At the back of a server power supply, mains inlet and output connector have to meet fixed sockets that nobody can see. This part holds both and lets them shift together.

All positions are x/z from its centre, in mm.
- It moves 1.5 each way, in both directions at once, on the rear wall. Four screws at ±16.5/±46 hold it, with shoulders 5 in diameter and 2.4 long under 10.5 heads.
- Inlet: C14, upright at 0/21, snaps into a 20 x 27.5 opening in a 2 mm panel.
- Output connector: body 15.6 x 30.6 at 0/-19, held by M3 screws 19.5 above and below its centre, driven from outside.
- Two guide pins with M4 threads at 0/44 and 0/-51.
- An M4 press-in earth stud at -15/-1.
- Pulling the module out can load it with 150 N.
- Room, its travel included: 52 x 117. We need 60,000 a year.

The inlet's snaps settle the thickness at 2 mm, and the 2.4 mm shoulders then leave 0.4 mm for free sliding. Galvanised steel is stiff at that thickness, takes the earth stud and needs no finishing. The plate is flat, 46 x 114 mm, so it needs no bending.

Each screw hole is an 8 mm square with 2.5 mm corner radii. That gives the 5 mm shoulder 1.5 mm each way, and the shoulder still fits fully into a corner, so diagonal travel isn't lost as it would be in a round 8 mm hole.

The output connector's screws get threads in the plate itself. Collars 1.4 mm high are extruded on the inner side, for 3.4 mm of M3 thread and no loose nuts. The guide pins pass through 4.1 mm holes, close enough that connectors and pins keep their relative places.

The model, in OpenSCAD:

```openscad
// Connector plate.

$fn = 96;

R = 1;  // how far the cut for the tapped holes runs past the plate's outer face
PLUG_W = 46;
PLUG_H = 114;
PLUG_T = 2;
PLUG_COLLAR = 1.4;
FLOAT = 1.5;
FLOAT_SCREWS = [for (i = [-1, 1], k = [-1, 1]) [i * 16.5, k * 46]];
SHOULDER_D = 5;
PINS_Z = [-51, 44];
BOND = [-15, -1];  // the plate's own earth stud
INLET_Z = 21;  // IEC 60320 C14
INLET_CUT = [20, 27.5];
DC_Z = -19;
DC_CUT = [16, 31];
DC_SCREW = 19.5;

eps = 0.01;

// Rectangles with rounded corners, at the x, z places.
module rounded(places, width, height, radius) {
    for (p = places)
        translate(p)
            offset(r = radius)
                square([width - 2 * radius, height - 2 * radius], center = true);
}

module plate() {
    linear_extrude(PLUG_T)
        difference() {
            rounded([[0, 0]], PLUG_W, PLUG_H, 3);
            rounded(FLOAT_SCREWS, SHOULDER_D + 2 * FLOAT, SHOULDER_D + 2 * FLOAT, SHOULDER_D / 2);
            rounded([[0, INLET_Z]], INLET_CUT[0], INLET_CUT[1], 1);
            rounded([[0, DC_Z]], DC_CUT[0], DC_CUT[1], 1);

            for (z = PINS_Z)
                translate([0, z])
                    circle(r = 2.05);
            translate(BOND)
                circle(r = 2);
        }
}

// extruded collars, tapped M3
collars = [for (s = [-1, 1]) [0, DC_Z + s * DC_SCREW]];

rotate([90, 0, 0])
    difference() {
        union() {
            translate([0, 0, -PLUG_T])
                plate();
            for (p = collars)
                translate([p[0], p[1], -eps])
                    cylinder(h = PLUG_COLLAR + eps, d = 3 + PLUG_T);
        }
        for (p = collars)
            translate(p)
                cylinder(h = 2 * (PLUG_T + R), r = 1.5, center = true);
    }
```
